- Holds the outer ring of a shaft bearing in its carrier, so that the ring can neither turn nor creep out.
- Carrier face: 120 in diameter, with four clearance holes for M6 screws on a 104 circle. The screws go on into the housing.
- Bearing outer ring: 80 outside, 67 to 70 inside. It stands 0.15 proud of the carrier's face.
- A lock nut, 58 in diameter, turns inside at up to 2000 rpm.
- Oil runs out through the bearing and past this piece. A little should stay in the bearing for the next start.
- Straight lobes and spur gears cause almost no thrust.
- Four bearings in each blower; 1600 pieces a year.

The ring stands 0.15 mm proud, so a flat plate screwed down over it presses on the bearing before it meets the carrier. No step has to be machined, and the piece can be laser cut from 6 mm S355 plate and tumbled to remove burrs. The thickness keeps it stiff between the screws, at 52 mm radius, and the ring's edge at 40.

The 64 mm bore does two jobs. It clears the turning nut by 3 mm all round, and it reaches 1.5 to 3 mm further in than the outer ring, so it dams a little oil in the bearing.

The outside matches the carrier at 120 mm. The four screw holes are 6.6 mm, with 4.7 mm of metal left outside them.

CAD program (CadQuery, mm):

```python
"""Retainer."""

import cadquery as cq

CARRIER_OD = 120
RETAINER_ID, RETAINER_T, RETAINER_CIRCLE = 64, 6, 104  # the retainer dams a little oil in the bearing
M6_CLEAR = 6.6

result = (
    cq.Workplane("XY")
    .circle(CARRIER_OD / 2)
    .circle(RETAINER_ID / 2)
    .extrude(RETAINER_T)
    .faces(">Z")
    .workplane(origin=(0, 0, RETAINER_T))
    .polarArray(RETAINER_CIRCLE / 2, 45, 360, 4)
    .hole(M6_CLEAR)
)
```
